Design the piece that passes a locknut's force to the upper bearing of a small vertical ball screw. It turns with the screw, at up to 1,200 rpm.

Take the top face of the bearing's inner ring as zero height.
- The screw's end is 6 mm in diameter there, with an M6 x 0.75 thread that stops at height 7.3, where a pulley begins.
- The inner ring's shoulder is 8.2 mm in diameter. The outer ring stands still and must not be touched.
- A fixed plate lies on the outer ring from height 0 to 3, with an 11 mm hole round the screw.
- The locknut is 3 mm high and 10 mm across flats, so its corners are wider than that hole.
- Axial thrust reaches 210 N.
- Indoors, lightly greased; 500 a year.

The nut can't enter the plate's hole, so it has to turn above it. That puts the spacer's height between 3 and 4.3 mm, the thread's 7.3 less the nut's 3. I choose 3.5, which keeps the nut 0.5 above the fixed plate and 0.8 below the pulley.

The outside is 8.2, the same as the inner ring's shoulder, so it bears on the full shoulder, stays off the outer ring and clears the plate's hole by 1.4 all round. The 6.1 bore slips over the 6 mm end.

Strength isn't critical: 210 N on 23.6 mm² is 9 MPa, and a nut tightened to ten times that force gives 89. Parallel end faces matter more, because a tilted ring would load the bearing on one side. It is therefore turned and drilled from bar, parted off, and faced on the parted side. Stainless 303 cuts cleanly and needs no plating that would alter the faces; it is tumbled and passivated.

The part in CadQuery (millimetres):

```python
"""Bearing spacer. Between the locknut and the upper inner ring"""

import cadquery as cq

SCREW_BEARING = (6, 13, 5, 8.2, 10.8)
SPACER_H = 3.5
SPACER_BORE = 6.1

result = (
    cq.Workplane("XY")
    .circle(SCREW_BEARING[3] / 2)
    .circle(SPACER_BORE / 2)
    .extrude(SPACER_H)
)
```
